We need the piece that passes torque from a reducer to the shaft that swings the robot's two flipper tracks. Take the reducer's output face as zero. It has a central recess, 49 across and 2 deep, and twelve M5 threads on a 72 circle.

The shaft is 25.01 in diameter, on the same axis, and slides in lengthwise from the side of the hull after your part is on. It carries two opposite keys, 8 wide and 63 long, centred 31 from the face; 3 mm of each stands out of the shaft. The shaft mustn't drift sideways afterwards. A hex key can reach in from above at 31 from the face, square to the keys. The shaft is otherwise clear for 120 mm.

Torque is 178 N m rated and 484 N m peak, in both directions. We build 30 a year.

The peak decides the material. Two keys share 484 N m at a radius of 12.5 mm, so each pushes with 19.4 kN. Over 3 mm of height and 55 mm of straight length that is 117 MPa, reversing, so I use 42CrMo4 steel.

It's a turned part: a flange 86 across and 9 thick, with a 42 mm barrel that ends 63 mm from the output face and so covers the keys' full length. A 1.5 mm spigot of 48.96 centres it in the recess. Twelve clearance holes match the reducer's threads, and there is nearly 11 mm between the screw heads and the barrel.

The bore is 25.04, so the shaft slides in by hand. Both keyways are broached right through, which leaves 5 mm of wall over them. A radial M6 hole at 31 mm, midway between the keyways, takes a set screw that stops the shaft from drifting.

The model, in FreeCAD:

```python
"""Drive flange. z = 0 is the seat of the reducer's own flange; the output face lies at z = 25, and the barrel points up."""

import math
import FreeCAD as App
import Part
from FreeCAD import Vector

PLAY = 0.04  # clearance of a pilot or a running pin
LEAD_IN = 0.5
CLEAR = {3: 3.4, 4: 4.5, 5: 5.5, 6: 6.6, 8: 9, 10: 11}  # ISO 273 medium
KEY = {8: (7, 4, 40), 4: (4, 2.5, 12), 3: (3, 1.8, 8)}  # DIN 6885 by width: height, depth in the shaft, length


def polar(r, angle):
    return r * math.cos(math.radians(angle)), r * math.sin(math.radians(angle))


def spread(count, start=0.0):
    return [start + 360 * k / count for k in range(count)]


SHAFT_D = 25
KEYED_BOSS = 42

# A closed strain wave reducer. Its flange seats on z = 0 and its output looks up.
UNIT_32 = {"face": 25, "output_pcd": 72, "m": 5, "shaft_d": 44}
OUTPUT_FLANGE_T = 9
DRIVE_FLANGE_END = 88
DRIVE_FLANGE_SET = 56
LIP = 1.5


def turn(*points):
    """Revolve a half section through (diameter, z) corners about the z axis."""
    corners = [Vector(d / 2, 0, z) for d, z in points]
    return Part.Face(Part.makePolygon(corners + corners[:1])).revolve(Vector(0, 0, 0), Vector(0, 0, 1), 360)


def keyway_top(d, width):
    return d / 2 + KEY[width][0] - KEY[width][1] + 0.3


def keyway(d, width):
    """DIN 6885 keyways right through a hub, on its +x and -x sides."""
    top = keyway_top(d, width)
    return Part.makeBox(2 * top, width, 1000, Vector(-top, -width / 2, -500))


face, pilot, d = UNIT_32["face"], UNIT_32["shaft_d"] + 5 - PLAY, UNIT_32["output_pcd"] + 14
bore = SHAFT_D + PLAY
seat = face + OUTPUT_FLANGE_T
e = LEAD_IN

# The metal's square outside edges are broken
flange = turn(
    (bore + 2 * e, face - LIP), (pilot - 2 * e, face - LIP), (pilot, face - LIP + e), (pilot, face),
    (d - 2 * e, face), (d, face + e), (d, seat - e), (d - 2 * e, seat),
    (KEYED_BOSS, seat), (KEYED_BOSS, DRIVE_FLANGE_END - e), (KEYED_BOSS - 2 * e, DRIVE_FLANGE_END),
    (bore + 2 * e, DRIVE_FLANGE_END), (bore, DRIVE_FLANGE_END - e), (bore, face - LIP + e))

flange = flange.cut(keyway(SHAFT_D, 8))

for angle in spread(12):
    x, y = polar(UNIT_32["output_pcd"] / 2, angle)
    flange = flange.cut(Part.makeCylinder(CLEAR[UNIT_32["m"]] / 2, OUTPUT_FLANGE_T + 1, Vector(x, y, face - 0.5)))

# Set screw hole, on the -y side
flange = flange.cut(Part.makeCylinder(6 / 2, 12, Vector(0, -(SHAFT_D / 2 - 2), DRIVE_FLANGE_SET), Vector(0, -1, 0)))

result = flange
Part.show(result)
```
